A barrel's open end on a pressure-washer pivot needs a cover that keeps grit off the circlip and seals inside. If a seal weeps, the water must get out where the user can see it. A dealer must be able to take the cover off with a screwdriver and refit it.

Measured outward from the barrel's shoulder, the end is 20.6 mm in diameter and 6.3 mm long. The barrel behind the shoulder is 24.5 mm. The bore is 18 mm, with a groove 18.8 mm in diameter from 4.2 to 5.1 mm. The groove's inner edge is eased: the bore tapers from 18.6 mm in diameter at 4.2 mm to 18 mm at 3.6 mm. The mouth is chamfered, from 18 mm at 5.5 mm to 18.8 mm at the end. The circlip fills the bore's edge from 1.8 to 2.9 mm, so stay clear of it.

There is no load but knocks and handling, in water up to 60 °C. 20,000 a year.

A snap-on moulding needs no screws and comes off for service, so this is chromed ABS.

Four fingers hang from the dome into the bore. Two carry 0.3 mm barbs for the groove and two plain ones centre the cap. The barbs have 0.2 mm of play behind them, so they drop in fully and rest unstrained. Their catching faces slope, which lets the cap be levered off. The fingers stop at 3.8 mm, 0.9 mm clear of the circlip.

The cap is 15.5 mm tall so that the fingers are long enough, about 7.5 mm from root to catch. They then bend by 0.3 mm at roughly 1% strain. The skirt is bored 21 mm, loose on the barrel, so fitting does not strain its plating. The fingers do bend, and plating on them would stiffen them and crack, so the plater must stop them off and leave them bare ABS.

Two notches in the rim, 4 by 1 mm, drain a weep and take the screwdriver. Side slides form the barbs through two windows in the skirt.

The model, in FreeCAD:

```python
"""Cap."""

import math

import FreeCAD as App
import Part
from FreeCAD import Vector

BORE = 18
FRONT_SEAT_D = 20.6
FRONT_SEAT_L = 6.3
CATCH_AT = 1.2
RAMP = 0.6
CAP_D, CAP_H, DOME_H, CAP_WALL, CAP_R, CAP_DRAFT = 23, 15.5, 2.8, 1.5, 1.2, 0.6
CAP_BORE = FRONT_SEAT_D + 0.4
VENT_W, VENT_H, VENT_DRAFT = 4, 1, 5  # two notches in the cap's rim drain a weep and take a screwdriver; the gate is sunk in one
FINGER_W, FINGER_T, BARB, BARB_L = 4, 1, 0.3, 1.1
BARB_PLAY = 0.2
CAP_CATCH, CATCH_DROP = FRONT_SEAT_L - CATCH_AT - BARB_PLAY, 0.1  # the cap's barbs slope, so that it can be levered off
CAP_WINDOW = (FINGER_W + 0.2, CAP_CATCH - CATCH_DROP)
WINDOW_H = 1.7


def tan(degrees):
    return math.tan(math.radians(degrees))


def profile(points, y=0):
    """The face with these corners (x, z)."""
    corners = [Vector(x, y, z) for x, z in points]
    return Part.Face(Part.makePolygon(corners + corners[:1]))


def dome(wall):
    """The outside of the cap, or with wall the room in it."""
    edge = CAP_D / 2 - (CAP_H - DOME_H) * tan(CAP_DRAFT)
    crown = (edge**2 + DOME_H**2) / (2 * DOME_H)
    rim = CAP_BORE / 2 if wall else CAP_D / 2
    top = 2 * CAP_H  # well clear of the crown
    ball = Part.makeSphere(crown - wall, Vector(0, 0, CAP_H - crown))
    body = Part.makeCone(rim, rim - top * tan(CAP_DRAFT), top).common(ball)
    circles = [e for e in body.Edges if e.isClosed() and not e.Degenerated]
    shoulder = max(circles, key=lambda e: e.CenterOfMass.z)
    return body.makeFillet(0.3 if wall else CAP_R, [shoulder])


def fingers(ring, width, tip):
    """Two opposite fingers of the ring that hang from the dome, with draft. Their width holds at the tip."""
    grow = 2 * (CAP_H - tip) * tan(CAP_DRAFT)
    top = (width + grow) / 2
    land = profile([(-width / 2, tip), (width / 2, tip), (top, CAP_H), (-top, CAP_H)], -1.5 * CAP_D)
    return ring.common(land.extrude(Vector(0, 3 * CAP_D, 0))).common(dome(CAP_WALL / 2))


def windows(width, sill):
    """The way of the mould's two side slides."""
    return Part.makeBox(width, 3 * CAP_D, WINDOW_H, Vector(-width / 2, -1.5 * CAP_D, sill))


def notches():
    """The land across the mould's core that leaves the two notches in the cap's rim."""
    top = VENT_W / 2 - VENT_H * tan(VENT_DRAFT)
    land = profile([(-VENT_W / 2, 0), (VENT_W / 2, 0), (top, VENT_H), (-top, VENT_H)], -1.5 * CAP_D)
    return land.extrude(Vector(0, 3 * CAP_D, 0))


width, sill = CAP_WINDOW
tip, lintel = CAP_CATCH - BARB_L, sill + WINDOW_H
lean = (CAP_H - tip) * tan(CAP_DRAFT)
barbed = [(0, tip), (BARB, tip + RAMP), (BARB, sill), (0, CAP_CATCH), (0, lintel), (BARB, lintel), (BARB + lean, CAP_H)]
plain = [(-BARB, tip), (0, tip + RAMP), (0, lintel), (lean, CAP_H)]

cap = dome(0).cut(dome(CAP_WALL)).cut(windows(width, sill))
for face, turn in ((barbed, 0), (plain, 90)):  # the fingers are curved to the bore
    section = profile([(BORE / 2 + out, z) for out, z in (*face, (-FINGER_T - lean, CAP_H), (-FINGER_T, tip))])
    ring = section.revolve(Vector(0, 0, 0), Vector(0, 0, 1), 360)
    pair = fingers(ring, FINGER_W, tip)
    pair.rotate(Vector(0, 0, 0), Vector(0, 0, 1), turn)
    cap = cap.fuse(pair)
cap = cap.cut(notches()).removeSplitter()

result = cap
Part.show(result)
```
